Design the upper half of a target drone's tail skin, through which fin and tailplane are fixed to the frames inside. Stations run aft from its front seam; heights are from the fuselage axis, where the skin's lower edges lie.
- Outline, half width/top: 240/240 at 30 mm, 227/228 at 265, 210/215 at 495, 188/201 at 725, 152/173 at 995. The rear seam is at 965.
- Front bulkhead: six M5 threads 12 mm behind the seam, from 15 to 165 degrees.
- Frames at 443 to 455 and 685 to 701, and a ring at the rear seam.
- Fin tongues on top: 44 mm wide at 455 to 463; 28 mm wide from 701, with rudder hinges behind it to 769.
- Tailplane tongues at height 110, 32 and 22 mm high, from 455 and 701. They slide in along a line swept 25 degrees. The elevators' shafts and inner hinges go in with the rear ones, behind them, to 790.
- Aerial cables pass at 620, on top.
- About 4 kN of shear at 9 g; struts inside take the bending.
- 40 a year, used at sea.

The outline curves both ways and grows squarer toward the top, so it can't be rolled. I press it from 2 mm 5052, which forms well and stands salt water, then trim it. Shear is small: 4 kN over π x 200 x 2 mm is about 3 MPa. The openings matter more.

There are six slots, all with 3 mm corners. The front fin slot is 14 x 48 mm, just clear of its tongue. The rear one is 74 x 32, because the rudder's hinges go down through it behind the spar. The tailplane's slots are 96 x 34 and 100 x 24 mm: long, since the swept spars enter at an angle and the rear ones bring the elevators' shafts and hinges with them, and only 2 mm higher than the tongues.

Six countersunk M5 holes meet the bulkhead, and a 20 mm hole takes the cables. Frames and rear ring are bonded, so the skin has no other screw holes.

CAD program (CadQuery, mm):

```python
"""Tail upper skin.

x runs aft from the tip of the nose probe, so the front seam lies at x = 4555; z = 0 is the fuselage axis."""

import math
import cadquery as cq

RADIUS, WALL = 240, 2
BOND = 0.08
SEAM = 0.5
BODY = [  # station, bottom, top, half width, height of the widest line, fullness of the upper half
    (110, -58, -24, 17, -41, 2), (310, -101, 37, 69, -32, 2), (683, -165, 131, 148, -17, 2),
    (1060, -204, 187, 196, 0, 2), (1500, -228, 223, 225, 0, 2), (2100, -RADIUS, RADIUS, RADIUS, 0, 2),
    (4585, -RADIUS, RADIUS, RADIUS, 0, 2), (4820, -226, 228, 227, 0, 2.65), (5050, -205, 215, 210, 0, 2.75),
    (5280, -175, 201, 188, 0, 2.7), (5550, -132, 173, 152, 0, 2.3), (5750, -75, 139, 107, 20, 2), (6020, 14, 76, 31, 45, 2),
]
TAIL_X = 4555
CONE_X = 5520
ROW = 12
TAIL_FRAMES = ((4998, 5010), (5240, 5256))
WAY_D = 20

TAILPLANE_Z = 110
ROUTED_R = 3
# station of the frame's rear face, height of the spar's tongue
TAILPLANE_SPARS = ((TAIL_FRAMES[0][1], 32), (TAIL_FRAMES[1][1], 22))
FIN_SPARS = ((TAIL_FRAMES[0][1], 44), (TAIL_FRAMES[1][1], 28))
CLEAR = {5: 5.5}
SMALL_HEAD = {5: (8, 2.5)}  # small-head countersunk screws, for thin skins


def sin(degrees):
    return math.sin(math.radians(degrees))


def cos(degrees):
    return math.cos(math.radians(degrees))


def spread(first, last, count):
    return [first + (last - first) * k / (count - 1) for k in range(count)]


def blend(rows, x):
    """The row at x, on a smooth curve through the rows that never overshoots them."""
    if not rows[0][0] < x < rows[-1][0]:
        a, b = rows[:2] if x <= rows[0][0] else rows[-2:]
        return [u + (v - u) * (x - a[0]) / (b[0] - a[0]) for u, v in zip(a[1:], b[1:])]
    k = max(i for i, row in enumerate(rows) if row[0] <= x)
    h = rows[k + 1][0] - rows[k][0]
    t, out = (x - rows[k][0]) / h, []
    for i in range(1, len(rows[0])):
        rates = [(rows[j + 1][i] - rows[j][i]) / (rows[j + 1][0] - rows[j][0]) for j in (max(k - 1, 0), k, min(k + 1, len(rows) - 2))]
        p, q = (2 * a * b / (a + b) if a * b > 0 else 0 for a, b in zip(rates, rates[1:]))
        out.append((1 + 2 * t) * (1 - t) ** 2 * rows[k][i] + t * (1 - t) ** 2 * h * p + t * t * (3 - 2 * t) * rows[k + 1][i] + t * t * (t - 1) * h * q)
    return out


def curve(points):
    return cq.Edge.makeSpline(points, parameters=list(range(len(points))))


def stand_off(point, along, around, distance, way):
    """The point moved off its surface by distance, and slid back along it into its own section, which is square to way."""
    normal = around.cross(along).normalized()
    return point + normal * distance - along * (distance * normal.dot(way) / along.dot(way))


def countersunk(d):
    """The room of a flush screw's hole; the cone runs on above the face, which may be curved."""
    r, head = CLEAR[d] / 2, SMALL_HEAD[d][0] / 2
    cone = cq.Solid.makeLoft([
        cq.Wire.makeCircle(head + z, cq.Vector(0, 0, z), cq.Vector(0, 0, 1)) for z in spread(0.6, r - head, 3)
    ])
    return cq.Workplane("XY").circle(r).extrude(-13).union(cq.Workplane(obj=cone)).val()


def outline(x, angle):
    bottom, top, half, mid, n = blend(BODY, x)
    high, n = (top - mid, n) if sin(angle) > 0 else (mid - bottom, 2)
    r = (abs(cos(angle) / half) ** n + abs(sin(angle) / high) ** n) ** (-1 / n)
    return cq.Vector(x, r * cos(angle), mid + r * sin(angle))


def slopes(x, angle):
    return outline(x + 0.5, angle) - outline(x - 0.5, angle), outline(x, angle + 0.01) - outline(x, angle - 0.01)


def on_skin(x, angle):
    along, around = slopes(x, angle)
    return cq.Plane(origin=outline(x, angle), xDir=along, normal=around.cross(along))


def under_skin(x, angle, depth):
    return stand_off(outline(x, angle), *slopes(x, angle), -depth, cq.Vector(1, 0, 0))


def half_ring(x, depth, facing, gap=0):
    """Points on the half of a section that faces that angle, up to gap from its parting."""
    short = math.degrees(gap / (blend(BODY, x)[2] - depth))
    return [under_skin(x, a, depth) for a in spread(facing - 90 + short, facing + 90 - short, 25)]


def stations(x0, x1):
    return spread(x0, x1, max(round((x1 - x0) / 30), 2) + 1)


def half_shell(x0, x1, facing, gap=BOND):
    """The skin on that side, between two seams."""
    def section(x):
        out, inner = half_ring(x, 0, facing, gap), half_ring(x, WALL, facing, gap)
        return cq.Wire.assembleEdges([
            curve(out),
            cq.Edge.makeLine(out[-1], inner[-1]),
            curve(inner[::-1]),
            cq.Edge.makeLine(inner[0], out[0]),
        ])
    return cq.Solid.makeLoft([section(x) for x in stations(x0, x1)])


ROUND = spread(15, 165, 6)
TAIL_SCREWS = [on_skin(TAIL_X + ROW, a) for a in ROUND]
FIN_WAY = on_skin(5175, 90)  # for the cables of the fin's aerials

FIN_SLOTS = [(face - 3, face - 3 + length, root + 4) for (face, root), length in zip(FIN_SPARS, (14, 74))]  # first and last station, width
TAILPLANE_SLOTS = [(face - 4, face + length, root + 2) for (face, root), length in zip(TAILPLANE_SPARS, (92, 96))]  # the spars slide in along the hinge

shell = cq.Workplane(obj=half_shell(TAIL_X + SEAM, CONE_X - SEAM, 90))

screw_room = countersunk(5)
for place in TAIL_SCREWS:
    shell = shell.cut(cq.Workplane(obj=screw_room.moved(cq.Location(place))))

shell = shell.cut(cq.Workplane(FIN_WAY).circle(WAY_D / 2).extrude(6 * WALL, both=True))

for plane, z, corners, slots in (("XY", 0, "|Z", FIN_SLOTS), ("XZ", TAILPLANE_Z, "|Y", TAILPLANE_SLOTS)):
    for x0, x1, width in slots:
        slot = (
            cq.Workplane(plane, origin=((x0 + x1) / 2, 0, z))
            .box(x1 - x0, width, 2 * RADIUS)
            .edges(corners)
            .fillet(ROUTED_R)
        )
        shell = shell.cut(slot)

result = shell
```
